Where a 19 mm cable bundle enters and leaves the hollow base axis of a robot arm, it must be tied so that only the stretch between the ties twists. The bracket stands on a flat cast face with two M5 threads 22 mm apart. The bundle's centre passes 31 to 32 mm from the line through those threads, and is tied 75 to 90 mm off the face, in one place running away from the face and in another parallel to it. In a third place it enters a 36 mm conduit, which slants past 113 mm off the face and 28 mm to the side. The tightest place has 110 mm of height. The bracket bears only the bundle's weight and twist, indoors. Each arm has three, so 450 are made a year.

One shape has to serve all three places. An angle of 3 mm steel sheet, laser cut, bent once and zinc plated, does this without a tool of its own.

The foot is 40 × 28 mm. Its two 5.5 mm holes lie 20 mm from the upright's back, well clear of the bend and with room for a driver. The upright is 96 mm high, which leaves 14 mm in the tightest place. Above the foot it narrows to a neck 16 mm wide, so that a cable tie can go round it, and ends in a head 40 mm wide. A bundle that runs up the bracket is tied to the neck, and the head stops the tie from slipping off. A bundle that runs across is tied to the head itself, and the conduit to the head's corner.

The part in CadQuery (millimetres):

```python
"""Cable bracket."""

import cadquery as cq

CLEARANCE = {3: 3.4, 4: 4.5, 5: 5.5, 6: 6.6, 8: 9, 10: 11}
SHEET = 3.04
BRACKET_H, BRACKET_WIDTH, BRACKET_NECK, BRACKET_HEAD, BRACKET_FOOT = 96, 40, 16, 12, 28
BRACKET_HOLES = ((-11, 20), (11, 20))


def bracket_half_outline():
    """The right half of the cable bracket's upright, as (across, height)."""
    half, neck = BRACKET_WIDTH / 2, BRACKET_NECK / 2
    return [(half, 22), (neck, 34), (neck, BRACKET_H - BRACKET_HEAD), (half, BRACKET_H - BRACKET_HEAD), (half, BRACKET_H)]


half = [(BRACKET_WIDTH / 2, 0), *bracket_half_outline()]
head_z = BRACKET_H - BRACKET_HEAD

# Front outline, with the head's corners rounded
outline = (
    cq.Workplane("XZ")
    .polyline(half + [(-x, z) for x, z in half[::-1]])
    .close()
    .extrude(-BRACKET_FOOT)
)
outline = (
    outline.edges("|Y")
    .filter(lambda e: abs(e.Center().z - head_z) < 0.1 and abs(abs(e.Center().x) - BRACKET_NECK / 2) < 0.1)
    .fillet(2)
)
outline = (
    outline.edges("|Y")
    .filter(lambda e: e.Center().z > head_z - 0.1 and abs(abs(e.Center().x) - BRACKET_WIDTH / 2) < 0.1)
    .fillet(3)
)

# Bent sheet, trimmed to the outline and drilled
bracket = (
    cq.Workplane("YZ")
    .polyline([(0, 0), (BRACKET_FOOT, 0), (BRACKET_FOOT, SHEET), (SHEET, SHEET), (SHEET, BRACKET_H), (0, BRACKET_H)])
    .close()
    .extrude(BRACKET_WIDTH, both=True)
    .edges("|X and <Y and <Z")
    .edges(cq.selectors.NearestToPointSelector((0, 0, 0)))
    .fillet(2 * SHEET)
    .edges("|X")
    .edges(cq.selectors.NearestToPointSelector((0, SHEET, SHEET)))
    .fillet(SHEET)
    .intersect(outline)
    .cut(cq.Workplane("XY").pushPoints(BRACKET_HOLES).circle(CLEARANCE[5] / 2).extrude(SHEET))
)

result = bracket
```
